- Guides a pallet truck's lifting frame: one end is pinned to the chassis, the other to the frame.
- Datum: the chassis pin. The frame pin is 148.3 mm behind it, 60 mm below when lowered and 60 mm above when raised.
- Both pins are 20 mm and run in flanged bushes, 23 mm outside, with a 1.5 mm flange.
- At each end the piece lies in a 21 mm gap, together with the flange and two 2 mm shims.
- The frame's back plate is 28 mm beyond the frame pin.
- Two proximity switches face the piece's side, 82.3 mm behind the datum and 52 mm above and below it. Its edge must reach a switch's centre 3 mm before each end of the lift.
- Load: 6 kN push along the pins' line.
- 400 a year, indoor use.

The pin spacing is √(148.3² + 60²) = 160 mm. Flange and shims leave 15.5 mm in the gap, so 15 mm plate runs with 0.5 mm of play.

The switches set the width. Three millimetres before the bottom, the link slopes at 20.9°, and its centreline passes 31.4 mm below the datum at the switch. A half width of 19 mm puts the lower edge at 51.7 mm, within 0.3 mm of the switch's centre. The same 19 mm radius at the ends clears the back plate by 9 mm.

Strength follows easily: beside the 23 mm hole, (38 − 23) × 15 = 225 mm² carries 6 kN at 27 MPa. Plain S355 is enough.

The outline is laser cut. Both holes are then reamed in one jig, because the bushes need round seats and the two links must match in length. The link is powder coated with its holes masked.

CAD program (CadQuery, mm):

```python
"""Upper link, drawn lowered. The origin is the frame pin, not the chassis pin; y runs toward the frame's back plate, z up."""

import math
import cadquery as cq

LIFT = 120
LINK_L = 160
LINK_RUN = math.sqrt(LINK_L**2 - (LIFT / 2) ** 2)
LINK_T = 15

ARM_END = (-LINK_RUN, LIFT / 2)

link = (
    cq.Workplane("YZ")
    .pushPoints([(ARM_END[0] / 2, ARM_END[1] / 2)])
    .slot2D(LINK_L + 2 * 19, 2 * 19, math.degrees(math.atan2(ARM_END[1], ARM_END[0])))
    .pushPoints([(0, 0), ARM_END])
    .circle(23 / 2)
    .extrude(LINK_T / 2, both=True)
)

result = link
```
